A trolley of 250 kg is pushed by a bar between two steel posts. Each post needs a foot that ties it to the trolley's deck.

- Post: round steel tube, 28 mm outside, standing square on the deck.
- Deck: 2 mm sheet on a 20 mm steel plate, which can be tapped. The plate ends 36 mm from the post's axis on two sides.
- The bar is 242 mm above the deck. Allow for a push or pull of 300 N, all of it on one post.
- The handle must come off for transport, with a hand tool from above.
- Hands and sleeves pass close by.
- Two for each trolley, 40 a year.

A flat ring does it. It is laser-cut from 6 mm S235, which welds to the post, and needs no machining. The 28.4 mm bore lets the tube drop in and centres it for welding.

Three M6 screws into the thick plate hold it, on a 48 mm circle. Their heads then stay 4 mm clear of the tube, which leaves room for the weld. The outside is 64 mm across, so the ring stops 4 mm short of the plate's edges.

300 N at the bar make 300 × 0.242 = 73 N m. If the foot tips on its rim and one screw alone holds it, 56 mm away, that screw sees 73 / 0.056 = 1.3 kN, which is easy for an M6. Tumbling takes off the sharp edges.

The model, in CadQuery:

```python
"""Handle foot."""

import cadquery as cq

HANDLE_D = 28
HANDLE_FOOT = 64
HANDLE_FOOT_T = 6
CLEARANCE = {3: 3.4, 4: 4.5, 5: 5.5, 6: 6.6, 8: 9, 10: 11}

result = (
    cq.Workplane("XY")
    .circle(HANDLE_FOOT / 2)
    .circle((HANDLE_D + 0.4) / 2)
    .extrude(HANDLE_FOOT_T)
    .workplane(offset=HANDLE_FOOT_T, origin=(0, 0, 0))
    .polarArray((HANDLE_FOOT - 16) / 2, 0, 360, 3)
    .hole(CLEARANCE[6])
)
```
